A control wire is clamped here under an M3.5 x 0.6 screw and connected to the circuit board. The current is only 20 mA; the tightening torque of 0.8 N m and a wire pull of 30 N matter more.

Measure from the board's top, on the screw's axis. The board is 1.6 mm thick and has two holes of 1.5 mm diameter, 4.1 mm either side of the axis. You may stand 2 mm out below it.

The clamping face is 9.2 mm above the board. The screw is 7 mm long and comes with a square washer 0.8 mm thick, so its tip ends 3 mm above the board. Nothing else holds a nut.

The front case surrounds the upper end with a window of 5.7 x 9.2 mm, long side in line with the holes, from 4.4 to 9 mm above the board. It can take torque. The terminal is soldered before the case goes on. 200,000 a year.

The part must be clamp, nut and connection in one, so it is a bridge of 0.8 mm brass C260, which draws, taps and solders well. It comes from a progressive die and is tinned.

The top is 5.5 mm wide and the bridge 9 mm long over its legs. Both fit the case's window with 0.2 mm of play, so the 0.8 N m goes into the case and not into the solder.

Sheet of 0.8 mm alone would hold little more than one turn of thread. A collar drawn 1 mm down under the pad makes it 1.8 mm, or three turns. The screw's tip has free room below.

Each leg narrows to a pin of 1 x 0.8 mm, 1.3 mm across its corners, for the 1.5 mm hole. The shoulders, 2.4 mm wide, stand on the board and take the push of the screwdriver. The pins reach 1 mm below the board for the solder.

The model, in FreeCAD:

```python
"""Input terminal. A bridge on two pins in the board, with a drawn and tapped collar under its pad.

The origin is on the screw's axis, 11.6 mm below the board's top; z points up to the clamping face.
"""

import FreeCAD as App
import Part
from FreeCAD import Vector

WIDTH = 22.5
FRONT = 30.5
INPUT_SEAT = 20
BOARD_Z = 10
BOARD_T = 1.6
BOARD_TOP = BOARD_Z + BOARD_T
TERMINAL_W = 5.5
TERMINAL_T = 0.8
TERMINAL_R = 0.65
TERMINAL_LEG = 4.1
TERMINAL_PIN = 1
TERMINAL_SHOULDER = 2.4
INPUT_THREAD = 3.5
COLLAR_H = 1


def mirrored(half):
    return [*half, *((-c[0], *c[1:]) for c in reversed(half))]


def rounded_block(y, bottom, top, r):
    """A block as wide as the terminal, from -y to y, with its two top edges along X rounded."""
    block = Part.makeBox(TERMINAL_W, 2 * y, top - bottom, Vector(-TERMINAL_W / 2, -y, bottom))
    edges = [e for e in block.Edges if abs(e.CenterOfMass.x) < 0.001 and e.CenterOfMass.z > top - 0.001]
    return block.makeFillet(r, edges)


tapped = True

tail = BOARD_Z - 1
pin, shoulder, side = TERMINAL_PIN / 2, TERMINAL_SHOULDER / 2, TERMINAL_W / 2

# The bent strip
outer = rounded_block(TERMINAL_LEG + TERMINAL_T / 2, tail, INPUT_SEAT + TERMINAL_T, TERMINAL_R + TERMINAL_T)
inner = rounded_block(TERMINAL_LEG - TERMINAL_T / 2, tail, INPUT_SEAT, TERMINAL_R)
terminal = outer.cut(inner)

# Its outline from the front, with pins and shoulders
half = [(pin, tail), (pin, BOARD_TOP), (shoulder, BOARD_TOP), (shoulder, BOARD_TOP + 1.5), (side, INPUT_SEAT - 1.5), (side, FRONT)]
points = [Vector(x, -WIDTH, z) for x, z in mirrored(half)]
outline = Part.Face(Part.makePolygon(points + points[:1]))
terminal = terminal.common(outline.extrude(Vector(0, 2 * WIDTH, 0))).removeSplitter()

if tapped:
    base = Vector(0, 0, INPUT_SEAT - COLLAR_H)
    collar = Part.makeCylinder((INPUT_THREAD + TERMINAL_T) / 2, COLLAR_H, base)
    hole = Part.makeCylinder(INPUT_THREAD / 2, COLLAR_H + TERMINAL_T + 2, base - Vector(0, 0, 1))
    terminal = terminal.fuse(collar).cut(hole).removeSplitter()

result = terminal
Part.show(result)
```
